One mop drive of a floor robot swings 47° about an upright pivot. This part guides the pivot's upper end, holds the motor that swings it and keeps a spring's two hooks from jumping off. Positions are in mm from the pivot, x forward and y left, with z = 0 at the tops of two chassis posts at (−10.7, −44) and (19.3, −4.5), which take 2.6 screws. The drive's sleeve tapers from 28.16 in diameter at z 0 to 27.96 at its top, z 6. The gear motor stands at (−1.5, −28.8), 12 × 10 in section with its long side at 28° to x, its face at z −19.7, shaft down, and two M1.6 holes 9 apart. Its pinion is pushed sideways by up to 22 N at z −28. One 4 mm stud is fixed at (−20.7, −64); the other circles the pivot at 22, from 161° to 208°. Both end at or just under z 0. A wheel housing fills x > 9.1, y < −20.3. 200,000 yearly.

All three jobs meet at the post tops, so I make one flat ABS plate, 2 mm thick, and let everything grow from it. A two-plate mould is enough.

The plate's outline wraps the pivot, the motor, the fixed stud and the whole path of the moving one. Lying just over both studs, it is itself the keeper for the hooks. A corner is cut away for the wheel housing.

A collar carries the guide up to 6 mm height, with about 0.15 mm clearance all round the sleeve, enough for a swing that takes a second.

The motor drops into a pocket that hangs about 22 mm below the plate and is screwed through its floor. Its 1.3 mm walls form a closed box: 22 N acting 28 mm down gives 620 N mm, and with a section modulus of about 260 mm³ the stress in the walls at the plate is about 2.4 MPa. The flat plate is the weak spot: a strip of it 30 mm wide has a modulus of only 30 × 2² / 6 = 20 mm³, and would see about 31 MPa if it took the whole moment, against some 40 MPa at ABS's yield. Both posts share the moment, so the plate holds, but with far less in hand than the walls.

The part in CadQuery (millimetres):

```python
"""Swing bracket. It carries the upper journal and the swing motor, and keeps both hooks of the spring on their studs.

The origin is the robot's: the pivot stands at x -45.3, y -85.0, and the post tops lie at z 52.
"""

import math
import cadquery as cq

WALL = 2
DRAFT = 0.6
CLEAR = 2.9
MODULE = 0.6
BIG = 48
SMALL = 12
LIFT_TEETH = 60
SECTOR_TEETH = 76
PINION = 20
HOUSING_X = (-34, 68)
HOUSING_Y = (107.5, 149.6)
HOUSING_T = 2.2
MOP_X = -102
MOP_Y = 65.5
MOP_ANGLE = 19
SWING = 47
SWING_MOTOR_ANGLE, SWING_MOTOR_Z, BRACKET_POSTS, BRACKET_Z, SWING_GRIP = -93, 32.3, [(-56, -129), (-26, -89.5)], 52, 1.5
SLEEVE_D = 28
SLEEVE_Z = 58
SWING_STUD_R = 22
SWING_PIN = (-66, -149)


def polar(r, angle, about=(0, 0)):
    return about[0] + r * math.cos(math.radians(angle)), about[1] + r * math.sin(math.radians(angle))


def hull(workplane, *circles):
    """Tangent lines and arcs round circles (x, y, r)."""
    outer = [max(circles, key=lambda c: c[0] * math.cos(math.radians(a + 0.1)) + c[1] * math.sin(math.radians(a + 0.1)) + c[2]) for a in range(360)]
    ring = [c for c, before in zip(outer, outer[-1:] + outer) if c != before]
    normals = [math.degrees(math.atan2(b[1] - a[1], b[0] - a[0]) - math.acos((a[2] - b[2]) / math.dist(a[:2], b[:2]))) for a, b in zip(ring, ring[1:] + ring[:1])]
    outline = workplane.moveTo(*polar(ring[0][2], normals[-1], ring[0]))
    for a, b, enter, leave in zip(ring, ring[1:] + ring[:1], normals[-1:] + normals, normals):
        middle = enter + (leave - enter) % 360 / 2
        outline = outline.threePointArc(polar(a[2], middle, a), polar(a[2], leave, a)).lineTo(*polar(b[2], leave, b))
    return outline.close()


def centres(first, second):
    return MODULE * (first + second) / 2


MOP_TRAIN = centres(LIFT_TEETH, SMALL) + centres(BIG, SMALL) + centres(BIG, PINION)  # from the mop to its motor
SWING_AT = tuple(round(v, 3) for v in polar(MOP_TRAIN, -MOP_ANGLE, (MOP_X, -MOP_Y)))
SWING_MOTOR_AT = polar(centres(SECTOR_TEETH, PINION), SWING_MOTOR_ANGLE, SWING_AT)
SWING_HOME = 180 - MOP_ANGLE  # the way from the pivot to the mop

top, floor = BRACKET_Z + WALL, SWING_MOTOR_Z - WALL


def motor_plane(z):
    """The motor's own frame at height z, facing down."""
    return cq.Workplane(cq.Plane(origin=(*SWING_MOTOR_AT, z), xDir=(*polar(1, SWING_HOME + SWING), 0), normal=(0, 0, -1)))


def pocket(grow, z0, z1):
    outline = cq.Sketch().rect(12.8 + 2 * grow, 10.8 + 2 * grow).vertices().fillet(0.5 + grow)
    return motor_plane(z0).placeSketch(outline).extrude(z0 - z1, taper=DRAFT)


studs = [(*polar(SWING_STUD_R, SWING_HOME + SWING * k / 2, SWING_AT), 3.5) for k in range(3)]
housing_x, housing_y = HOUSING_X[0] - HOUSING_T - 0.1, HOUSING_T + 0.1 - HOUSING_Y[0]
housing = (
    cq.Workplane(origin=(housing_x, -200, BRACKET_Z))
    .box(-housing_x, housing_y + 200, WALL, centered=False)
    .edges("|Z")
    .fillet(4)
)
plate = hull(
    cq.Workplane(origin=(0, 0, BRACKET_Z)),
    (*SWING_AT, SLEEVE_D / 2 + 1.9),
    (*SWING_MOTOR_AT, 10),
    (*SWING_PIN, 3.5),
    *studs,
    (*BRACKET_POSTS[1], 3.5),
).extrude(WALL)
sleeve = cq.Workplane(origin=(*SWING_AT, top)).circle(SLEEVE_D / 2 + 1.8).extrude(SLEEVE_Z - top, taper=1.5)
bore = cq.Workplane(origin=(*SWING_AT, BRACKET_Z)).circle(SLEEVE_D / 2 + 0.24).extrude(SLEEVE_Z - BRACKET_Z, taper=1)
posts = cq.Workplane(origin=(0, 0, BRACKET_Z)).pushPoints(BRACKET_POSTS).circle(CLEAR / 2).extrude(WALL)

bracket = (
    plate.cut(housing)
    .union(sleeve)
    .union(pocket(1.3, BRACKET_Z, floor))
    .cut(pocket(0, top, SWING_MOTOR_Z))
    .cut(bore)
    .cut(posts)
)
bracket = (
    bracket.copyWorkplane(motor_plane(floor))
    .pushPoints([(0, 0)])
    .hole(4.1, WALL)
    .copyWorkplane(motor_plane(floor))
    .pushPoints([(-4.5, 0), (4.5, 0)])
    .cboreHole(1.8, 3.5, WALL - SWING_GRIP, WALL)
)

result = bracket
```
